- Links a small servo's arm to the horn of a glider's flap, and must both push and pull.
- Datum: the hole in the servo arm. The horn's hole is 56 mm away when both levers stand at neutral.
- Both levers are 1 mm thick, lie in one plane and have 0.7 mm holes.
- The arm is 7 mm long and the horn 10 mm; the flap moves 25° each way.
- Working force about 0.5 N; about 3 N if the servo stalls at the end of travel.
- Must turn freely in both holes and stay in without separate fasteners.
- Indoor use; two per aircraft, 10 a year.

Pushing is the hard case. A steel wire 0.6 mm thick and 56 mm long buckles at π² × 200,000 × 0.0064 / 56² = 4 N, above the 3 N at stall. Wire of 0.5 mm would buckle at about 1.9 N. The push acts 2.1 mm beside the wire's run, so the wire bows before it buckles. If its ends tilted freely, the bow would be 2.1 × (1 / cos(90° × √(F / 4)) − 1): 0.4 mm at the working 0.5 N, but 8 mm at 3 N. The stress at 3 N would be 3 × (2.1 + 8) / 0.0212, about 1,400 N/mm². Spring steel wire this thin has a strength of about 2,000 N/mm², so it springs back after a stall. The holes limit the tilt and so lessen the bow. The 0.6 mm wire also leaves 0.1 mm of play in the holes.

Each end is a Z-bend: the wire passes through the lever and turns away on the far side, so it holds itself. It is rocked into its holes before the servo arm goes on. The bends have a 1.5 mm centreline radius, 2.5 times the wire. Between them 1.2 mm stays straight, enough for the 1 mm lever and 0.2 mm of play.

The run lies 2.1 mm to one side of the levers' middle plane and so passes clear of both. Spring steel wire bent in a jig keeps the 56 mm alike on both wings.

CAD program (build123d, mm):

```python
"""Flap pushrod."""

from collections import namedtuple
from build123d import *

Servo = namedtuple("Servo", "length width down up boss ears pitch spline arm blade wire")
SMALL = Servo(length=16, width=8, down=9, up=3.5, boss=2, ears=22, pitch=19.5, spline=3.2, arm=7, blade=1, wire=0.6)  # 1.9 g class
FLAP_ROD = 56
ROD_END_PLAY = 0.2
ROD_TAIL = 1.5
ROD_BEND = 2.5


def rod_offset(servo):
    """From the middle of the arm's blade to the pushrod's run."""
    return (servo.blade + ROD_END_PLAY) / 2 + ROD_BEND * servo.wire


servo = SMALL
length = FLAP_ROD
both_ends = True

off, radius = rod_offset(servo), ROD_BEND * servo.wire
far = [(length, 0, off), (length, 0, -off), (length + radius + ROD_TAIL, 0, -off)] if both_ends else [(length, 0, off)]
with BuildPart() as wire:
    with BuildLine() as path:
        FilletPolyline((-radius - ROD_TAIL, 0, -off), (0, 0, -off), (0, 0, off), *far, radius=radius)
    with BuildSketch(Plane((-radius - ROD_TAIL, 0, -off), z_dir=(1, 0, 0))):
        Circle(servo.wire / 2)
    sweep(path=path.line)

result = wire.part
```
